Four quadcopter arms are gripped between a deck above and this plate below.

1. From the plate's centre (x forward, y left), each arm is held by M3 bolts at (±31.5, ±15.25) and (±45.3, ±34.9) mm. Their heads bear on this plate's underside.
2. The arms are 18 mm wide and run outward through those two points.
3. A rotor lifts each arm with up to 39 N, 182 mm out from the inner bolt.
4. Above the plate, in the arms' layer, are the heads of four M3 screws at (±15.25, ±15.25). A 2 mm hex key must reach them from below with the plate in place. Keep the same access over a 20 mm square, for smaller boards.
5. A rubber foot, 70 x 41 mm, is stuck under the middle. It is notched round the inner bolts' heads and slotted for the key.
6. Need: 1,000 a year. Keep it light.

Each arm levers on two bolts 24 mm apart, so its root presses down on this plate at the inner bolt with 39 × 158 / 24 = 257 N. The plate has to take that and tie the four corners together. Aluminium 6061-T6, 2 mm thick, does it, routed with a 3 mm cutter and anodised.

The outline is a waist 40 mm wide, which the foot overhangs by 0.5 mm on each side, with four lobes. Each lobe runs 8 mm past its outer bolt and is 15.5 mm wide at its end, just inside the arm's edges. Between the front lobes, and between the rear ones, the edge draws back to 37 mm from the centre, since nothing there needs clamping.

Eight 3.2 mm holes take the bolts. For the key I cut four diagonal slots, 4.4 mm wide, from the 30.5 mm square in to the 20 mm square. One slot serves both patterns. It passes the key but not the 5.7 mm head of an M3 screw, so a loosened one can't drop out. The smaller boards' M2 screws have heads under 4 mm, which do pass, so those need threadlocker.

The model, in build123d:

```python
"""Clamp plate."""

import math
from build123d import *

DIAGONAL = 427
MOTOR_X = 136.5
MOTOR_Y = math.sqrt((DIAGONAL / 2) ** 2 - MOTOR_X**2)
ROTORS = [("front left", 1, 1, -1, 10), ("front right", 1, -1, 1, 56), ("rear right", -1, -1, -1, 3), ("rear left", -1, 1, 1, 73)]
CLAMP_T = 2
M3_CLEAR = 3.2
STACK = 30.5  # the standard square of FPV boards, M3
SMALL_STACK = 20  # the smaller standard square, M2
POST_Y = 15.25
MID_POST_X = 31.5
MID_POSTS = [(sx * MID_POST_X, sy * POST_Y) for _, sx, sy, _, _ in ROTORS]
ARM_ANGLE = math.atan2(MOTOR_Y - POST_Y, MOTOR_X - MID_POST_X)
INNER_BOLT = math.hypot(MOTOR_Y - POST_Y, MOTOR_X - MID_POST_X)
OUTER_BOLT = INNER_BOLT - 24


def on_arm(back, aside=0):
    """The place on the front left arm so far back from the motor, and so far toward the tail's side."""
    c, s = math.cos(ARM_ANGLE), math.sin(ARM_ANGLE)
    return MOTOR_X - back * c - aside * s, MOTOR_Y - back * s + aside * c


def fore_and_aft(corners):
    """The corners, then their mirror images behind the middle."""
    return corners + [(-x, y, r) for x, y, r in reversed(corners)]


OUTER_BOLTS = [(sx * on_arm(OUTER_BOLT)[0], sy * on_arm(OUTER_BOLT)[1]) for _, sx, sy, _, _ in ROTORS]
LOBE_END = OUTER_BOLT - 8  # where both plates end on the arms
CLAMP_OUTLINE = fore_and_aft([(37, 9, 4), (*on_arm(LOBE_END, -8), 3), (*on_arm(LOBE_END, 7.5), 3), (19.5, 20, 6)])
KEY_SLOT_W = 4.4  # the key reaches the stack screws through pad and clamp plate


def all_round(half):
    """The corners, then their mirror images on -y."""
    return half + [(x, -y, r) for x, y, r in reversed(half) if y]


def outline(half):
    """A sketch that is symmetric about x, from the rounded corners of its half."""
    corners = all_round(half)
    with BuildSketch() as sketch:
        Polygon(*[(x, y) for x, y, _ in corners], align=None)
        for x, y, radius in corners:
            fillet(sketch.vertices().sort_by_distance((x, y, 0))[0], radius)
    return sketch.sketch


def key_slots():
    with BuildSketch() as sketch:
        with PolarLocations((STACK + SMALL_STACK) / 4 * math.sqrt(2), 4, 45):
            SlotCenterToCenter((STACK - SMALL_STACK) / 2 * math.sqrt(2), KEY_SLOT_W)
    return sketch.sketch


with BuildPart() as plate:
    extrude(outline(CLAMP_OUTLINE), CLAMP_T)
    extrude(key_slots(), CLAMP_T, mode=Mode.SUBTRACT)
    with Locations(*MID_POSTS, *OUTER_BOLTS):
        Hole(M3_CLEAR / 2)

result = plate.part
```
